- Gives grip between a thin steel spring leaf and the square stem of a height-adjustable lamp.
- The leaf is 20 mm wide and uncut over 32 mm of its height. It is slightly bowed away from the stem, with a 6 degree arc, and flattens each time the lock is closed.
- Closed, the leaf's face stands 0.9 mm from the stem's.
- The stem is blackened, sealed steel, 20 mm square with 3 mm corner radii. It slides past when the lock is open.
- Squeeze: 250 N in normal use, 410 N at most. Friction of about 0.3 is wanted, and the stem's finish must not be scratched.
- Dry rooms, with hands and some furniture oil about.
- 100 a year.

Bare steel on the stem would grip less and scratch it. Cork friction sheet bonded with nitrile rubber is expected to give 0.3 to 0.5 on the sealed stem and about 0.2 if oily. It also bends with the leaf. When oily it misses the 0.3 that is wanted, so the lamp's instructions must say to keep furniture oil off the stem, and to wipe off any that gets there before the stem is slid.

At 1 mm thick it is squeezed by up to 0.1 mm when the lock closes, which evens out the contact. It measures 18 x 31.7 mm, so it stays inside the leaf's edges and its uncut height. The stem's flat is only 14 mm wide between its corners, so the hardest squeeze gives 410/(14 x 31.7) = 0.9 MPa.

It is cut flat from sheet and laid to the leaf's bow with nitrile adhesive, on steel that has been abraded and degreased. Cork settles under load, so the grip has to be checked again after some use.

The part in FreeCAD (millimetres):

```python
"""Gib lining. Glued on the gib between its forks, and flexes with it."""

from math import cos, radians, sin
import FreeCAD as App
import Part
from FreeCAD import Vector

STEM = 20
COLLAR_H = 38
STRAP_W = 18
GIB_T = 0.4
GIB_R = 2
GIB_RELIEF = 1
BOW = 6
BOW_R = 167
LINING_T, SQUEEZE = 1, 0.1  # friction lining on the gib; the squeeze that the gap allows for when locked
GIB_X = -STEM / 2 + SQUEEZE - LINING_T - GIB_T  # the gib's back when it is flat
GIB_LEG = COLLAR_H / 2 - GIB_R - (BOW_R + GIB_R + GIB_T) * sin(radians(BOW / 2))

leg, slant = GIB_LEG - GIB_RELIEF, radians(BOW / 2)
reach = GIB_R + GIB_T
start = Vector(
    GIB_X - GIB_R + reach * cos(slant) - GIB_RELIEF * sin(slant),
    -STRAP_W / 2,
    COLLAR_H / 2 - GIB_R - reach * sin(slant) - GIB_RELIEF * cos(slant),
)
dx, dz = leg * sin(slant), leg * cos(slant)


def bow(p, q, r):
    """Arc of radius r from p to q, bowed towards -X."""
    middle = (p + q) * 0.5 - Vector(r * (1 - cos(slant)), 0, 0)
    return Part.Arc(p, middle, q).toShape()


p1 = start + Vector(-dx, 0, -dz)
p2 = p1 + Vector(0, 0, -2 * BOW_R * sin(slant))
p3 = p2 + Vector(dx, 0, -dz)
p4 = p3 + Vector(LINING_T * cos(slant), 0, LINING_T * sin(slant))
p5 = p4 + Vector(-dx, 0, dz)
p6 = p5 + Vector(0, 0, 2 * (BOW_R - LINING_T) * sin(slant))
p7 = p6 + Vector(dx, 0, dz)

profile = Part.Wire([
    Part.LineSegment(start, p1).toShape(),
    bow(p1, p2, BOW_R),
    Part.LineSegment(p2, p3).toShape(),
    Part.LineSegment(p3, p4).toShape(),
    Part.LineSegment(p4, p5).toShape(),
    bow(p5, p6, BOW_R - LINING_T),
    Part.LineSegment(p6, p7).toShape(),
    Part.LineSegment(p7, start).toShape(),
])

result = Part.Face(profile).extrude(Vector(0, STRAP_W, 0))
Part.show(result)
```
